One pull of a lever has to push a press ram down at least 6 mm against 5 kN. This part sits between the two.

It lies across a barrel, 45 mm outside and 30 mm inside, in a 28 mm bore through both walls, and must slide in from one side. The ram's flat head, 29.6 mm across, is held up against it by a spring. The lever is a 12.7 mm rod, 30 mm to the side of the barrel's centre. It swings from 104 degrees above level down to level, where the ram must be lowest. The hand acts 270 mm out with at most 200 N; reckon with a friction of 0.15. An M5 set screw engages the lever's groove. Left-handed users fit this part from the other side. It should last 125,000 strokes. Yearly: 3,000.

The force allows 200 x 270 / 5,000 = 10.8 mm of effective arm, friction included. An eccentric 5 mm off centre gives 5 + 5 x sin 14° = 6.2 mm of travel. With friction its arm is 8.2 mm, so the hand needs 152 N, plus about 10 N for the spring and the ram's guide.

The eccentric is 14 mm in diameter. Its far side is 12 mm from the axis, inside the 13.97 mm journals, so the cam passes through the bore. It is 30 mm long, and the ram's head stands between the shoulders and keeps the cam in place. It is offset square to the lever's hole, which puts the lowest point at level.

Line contact on the ram reaches about 980 MPa, so the steel is 16MnCr5, turned, case hardened and ground. The thread stays soft.

The hub outside the barrel has a 12.8 mm hole right through, so the lever can enter from either end. The set screw comes in along the axis. Zinc plating keeps off rust.

The part in CadQuery (millimetres):

```python
"""Cam. Z runs along its axis towards the lever, from the barrel's outside, 22.5 mm short of the barrel's centre.
With the lever level, Y points down.
For the left hand it goes into the barrel from the other side, and takes the lever from the hole's other end."""

import cadquery as cq

BREAK = 0.5
PLAY = 0.06  # off each shaft that runs or slides
BARREL_D = 45
CAM_BORE = 28
CAM_L = 65
HUB_Z, HUB_END_D, HUB_FLAT = 45, 19, 9.5
ECC, ECC_D, ECC_L = 5, 14, 30  # square to the lever, so that the stroke ends with the lever level
LEVER_Y = 30
LEVER_HOLE = 12.8
SET_D = 5
CAM_D = CAM_BORE - PLAY
ECC_Z = (BARREL_D - ECC_L) / 2
LEVER_Z = BARREL_D / 2 + LEVER_Y

# the ram's head stands between the shoulders, and keeps the cam in
eccentric = cq.Workplane("XY", origin=(0, ECC, ECC_Z)).circle(ECC_D / 2).extrude(ECC_L)

hub = (
    cq.Workplane("XZ")
    .polyline([
        (0, ECC_Z + ECC_L),
        (CAM_D / 2, ECC_Z + ECC_L),
        (CAM_D / 2, HUB_Z),
        (HUB_END_D / 2, CAM_L),
        (0, CAM_L),
    ])
    .close()
    .revolve(360, (0, 0, 0), (0, 1, 0))
)

# the flat where the lever enters
flat = (
    cq.Workplane("XZ", origin=(HUB_FLAT, 0, HUB_Z))
    .rect(CAM_D, CAM_L, centered=False)
    .extrude(CAM_D, both=True)
    .edges("|Y")
    .fillet(BREAK)
)

lever_hole = cq.Workplane("YZ", origin=(0, 0, LEVER_Z)).circle(LEVER_HOLE / 2).extrude(CAM_D, both=True)
set_hole = cq.Workplane("XY", origin=(0, 0, LEVER_Z)).circle(SET_D / 2).extrude(CAM_L - LEVER_Z)

result = (
    cq.Workplane("XY")
    .circle(CAM_D / 2)
    .extrude(ECC_Z)
    .faces("<Z")
    .edges()
    .chamfer(BREAK)
    .union(eccentric)
    .union(hub)
    .edges(cq.selectors.RadiusNthSelector(0))  # both ends of the eccentric
    .fillet(BREAK)
    .cut(flat)
    .cut(lever_hole)
    .cut(set_hole)
)
```
